Where a side plate meets an end plate of a 50 kg robot, something must hold the two 6 mm plates square to each other. Measured from the inside corner line, each plate has two 5.5 mm holes for M5 screws 18 mm along its face, at the same two heights, 33 mm apart. The screws go in from outside, and students can't get a spanner behind them once the robot is closed. At the tightest corner a moving tread passes 18 mm below the lower screws, and the frame's top edge is 19 mm above the upper ones. One joint may have to take the robot's full push of 480 N. With eight such corners in the robot, 8 are needed a year.

With no room for a spanner behind the joint, the threads must be in the piece itself. Standard 30 x 30 x 6 mm angle in 6061 already has the right shape, so I saw it to length, then drill and tap it. A stop on the drill vice makes all eight pieces alike.

Each leg has two M5 threads through its full 6 mm. An M5 x 12 screw passes the plate and ends flush with the leg's inner face, so screws at the same height in the two legs never meet.

The piece is 58 mm long, with 12 mm below the lower hole and 13 mm above the upper one. That leaves 6 mm to the tread and 6 mm to the frame's top edge.

If one joint takes all of the 480 N, two M5 screws share it at about 17 MPa in shear.

The part in FreeCAD (millimetres):

```python
"""Corner angle."""

import FreeCAD as App
import Part
from FreeCAD import Vector

PLATE = 6
ANGLE_LEG, ANGLE_Z, ANGLE_LONG, ANGLE_HOLE = 30, 248, 58, 18  # corner angle
ANGLE_SCREWS = (260, 293)

profile = Part.makePolygon([
    Vector(0, 0, 0),
    Vector(ANGLE_LEG, 0, 0),
    Vector(ANGLE_LEG, PLATE, 0),
    Vector(PLATE, PLATE, 0),
    Vector(PLATE, ANGLE_LEG, 0),
    Vector(0, ANGLE_LEG, 0),
    Vector(0, 0, 0),
])
angle = Part.Face(profile).extrude(Vector(0, 0, ANGLE_LONG))

holes = []
for z in ANGLE_SCREWS:
    # M5
    holes.append(Part.makeCylinder(5 / 2, 2 * PLATE, Vector(ANGLE_HOLE, -PLATE, z - ANGLE_Z), Vector(0, 1, 0)))
    holes.append(Part.makeCylinder(5 / 2, 2 * PLATE, Vector(-PLATE, ANGLE_HOLE, z - ANGLE_Z), Vector(1, 0, 0)))
angle = angle.cut(holes)

result = angle
Part.show(result)
```
